- Disc that shuts a 400 mm vacuum port against one atmosphere from either side, 13.6 kN. 60 a year.
- Datum: the centre of its sealing face.
- Seat: a flat ring, 401 to 432 mm in diameter, 0.1 mm from the shut face. An FKM O-ring, 405 × 5.33 mm, travels with the gate.
- Four toggles press with 5.8 kN each. Their 12 mm thick eyes, 11 mm in radius, have 0.5 mm washers and turn on 12 mm pins at ±155 and ±110 mm, 25.4 mm behind the face. The pins are 29 mm long, with 18 mm heads and circlips.
- A lug near the centre stops the opening gate by its back, 16 mm behind the face, and reaches in from the rear.
- Stop button: M12 × 12 mm, with a 5 mm high head that must land 217 mm below centre.
- When open, an 18 mm pin head, 222 mm from the centre, reaches 33 mm behind the face.
- 1e-8 mbar, 150 °C.

The gate must stay flat enough to keep its O-ring squeezed and still be light to lift. It is turned from 304L plate, 426 mm across, and the slots are milled.

- **Rim and web:** the rim is 34 mm thick, deep enough to hold the toggle pins. A 320 mm recess in the back saves 80,400 × 18 mm³, or 11 kg, and lets the lug in. The web is 15 mm inside a 1 mm step in the face. As a simply supported disc it sees 1.24 × 0.1013 × 160² / 15² = 14 MPa.
- **Seal groove:** a dovetail on a 411 mm circle, 3.8 mm deep. With the 0.1 mm gap the squeeze is (5.33 − 3.9) / 5.33 = 27%. Its rounded lips leave 4.8 mm, so the cord stays in. Notches in both lips vent its corners.
- **Toggle slots:** 13.8 mm wide and open at the back. Notches beside them, the outer ones open at the rim, let the pins in and leave a 19 mm flat for their heads.
- **Lower flat:** 212 mm from centre, which puts the button's end at 217 mm.
- **Back edge:** bevelled 3 mm. A square edge would pass the linkage pin's head by only 0.1 mm.

CAD program (CadQuery, mm):

```python
"""Gate. Its face lies on z = 0 and its back below; +y is up in the valve."""

from math import cos, radians
import cadquery as cq

SEAT_RISE = 3
EDGE = 0.5
EYE_PLAY = 0.4
CAVITY = 110
TRACK_T = 12
TRACK_GAP = 2
TRACK_Y = CAVITY / 2 - TRACK_GAP - TRACK_T
PIN_D = 12
EYE_T = 12
FORK = 24
WASHER_T = 0.5
SLOT_W = EYE_T + 2 * (WASHER_T + EYE_PLAY)
STEP_D, STEP_DEPTH = 290, 1
GATE_BEVEL = 3  # at the back; it clears the linkage pin's head in the open valve
GATE_D, GATE_T, GATE_WEB, RECESS_D, GATE_GAP = 426, 34, 16, 320, 0.1  # the gap is set under load
SEAL_D, DOVETAIL_MOUTH, DOVETAIL_BASE, DOVETAIL_DEPTH, DOVETAIL_R = 411, 3.9, 10, 3.8, 0.4
BLEEDS, BLEED_D, BLEED_OFF, BLEED_DEPTH = 4, 3, 3.7, 3.3  # notches in each lip vent the groove's corners
TOGGLE_X = 155
TOGGLE_Z = 110
TOGGLE_L = 54
TOGGLE_R = 11
LEAN = 8  # degrees of the shut toggles
TOGGLE_SLOT_L, NOTCH_L, NOTCH_W, NOTCH_FLOOR, CORNER_R = 46, 36, 32, 15, 6.5  # the pin's head and circlip lie flat between the notch's corners
WHEEL_D = 28
BUTTON_THREAD = 12
BUTTON_HOLE = 14
GATE_FLAT = 212
GATE_Y, AXLE_Y = SEAT_RISE + GATE_GAP - CAVITY / 2, TRACK_Y - WHEEL_D / 2
GATE_PIN_Y = AXLE_Y - TOGGLE_L * cos(radians(LEAN)) - GATE_Y  # behind the gate's face
GATE_SLOT_FLOOR = GATE_PIN_Y - TOGGLE_R - EDGE


def dovetail():
    """The section of the gate's seal groove, with its lips and corners rounded."""
    half = [(DOVETAIL_BASE / 2, -DOVETAIL_DEPTH), (DOVETAIL_MOUTH / 2, 0), (DOVETAIL_BASE / 2, 0), (DOVETAIL_BASE / 2, 1)]
    points = half + [(-r, z) for r, z in half[::-1]]
    lips = cq.selectors.BoxSelector((-DOVETAIL_MOUTH, -0.5, -1), (DOVETAIL_MOUTH, 0.5, 1))
    return (
        cq.Sketch()
        .polygon(points + points[:1])
        .vertices("<Y")
        .fillet(DOVETAIL_R)
        .reset()
        .vertices(lips)
        .fillet(DOVETAIL_R)
        .reset()
    )


gate = (
    cq.Workplane("XY")
    .circle(GATE_D / 2)
    .extrude(-GATE_T)
    .faces(">Z")
    .edges()
    .chamfer(EDGE)
    .faces("<Z")
    .edges()
    .chamfer(GATE_BEVEL)
)
gate = gate.cut(cq.Workplane("XY").circle(STEP_D / 2).extrude(-STEP_DEPTH))
gate = gate.cut(cq.Workplane("XY", origin=(0, 0, -GATE_WEB)).circle(RECESS_D / 2).extrude(-GATE_T))

groove = (
    cq.Workplane("XZ")
    .center(SEAL_D / 2, 0)
    .placeSketch(dovetail())
    .revolve(360, (-SEAL_D / 2, 0, 0), (-SEAL_D / 2, 1, 0))
)
gate = gate.cut(groove)
for r in (SEAL_D / 2 - BLEED_OFF, SEAL_D / 2 + BLEED_OFF):
    bleeds = cq.Workplane("XY").polarArray(r, 180 / BLEEDS, 360, BLEEDS).circle(BLEED_D / 2).extrude(-BLEED_DEPTH)
    gate = gate.cut(bleeds)

slots = (
    cq.Sketch()
    .rarray(2 * TOGGLE_X, 2 * TOGGLE_Z, 2, 2)
    .rect(SLOT_W, TOGGLE_SLOT_L)
    .reset()
    .vertices()
    .fillet(CORNER_R)
    .reset()
)
gate = gate.cut(cq.Workplane("XY", origin=(0, 0, -GATE_SLOT_FLOOR)).placeSketch(slots).extrude(-GATE_T))

notch_x = (FORK + NOTCH_L) / 2
notches = (
    cq.Sketch()
    .push([(x + dx, y) for x in (-TOGGLE_X, TOGGLE_X) for dx in (-notch_x, notch_x) for y in (-TOGGLE_Z, TOGGLE_Z)])
    .rect(NOTCH_L, NOTCH_W)  # room for the pin's head and circlip
    .reset()
    .vertices()
    .fillet(CORNER_R)
    .reset()
)
gate = gate.cut(cq.Workplane("XY", origin=(0, 0, -NOTCH_FLOOR)).placeSketch(notches).extrude(-GATE_T))

pins = (
    cq.Workplane("YZ", origin=(TOGGLE_X - FORK / 2, 0, -GATE_PIN_Y))
    .pushPoints([(-TOGGLE_Z, 0), (TOGGLE_Z, 0)])
    .circle(PIN_D / 2)
    .extrude(FORK)
)
gate = gate.cut(pins).cut(pins.mirror("YZ"))

flat = cq.Workplane("XZ", origin=(0, -GATE_FLAT, -GATE_T / 2))
gate = gate.cut(flat.rect(GATE_D, GATE_T).extrude(GATE_T))
gate = gate.cut(flat.circle(BUTTON_THREAD / 2).extrude(-BUTTON_HOLE))

result = gate
```
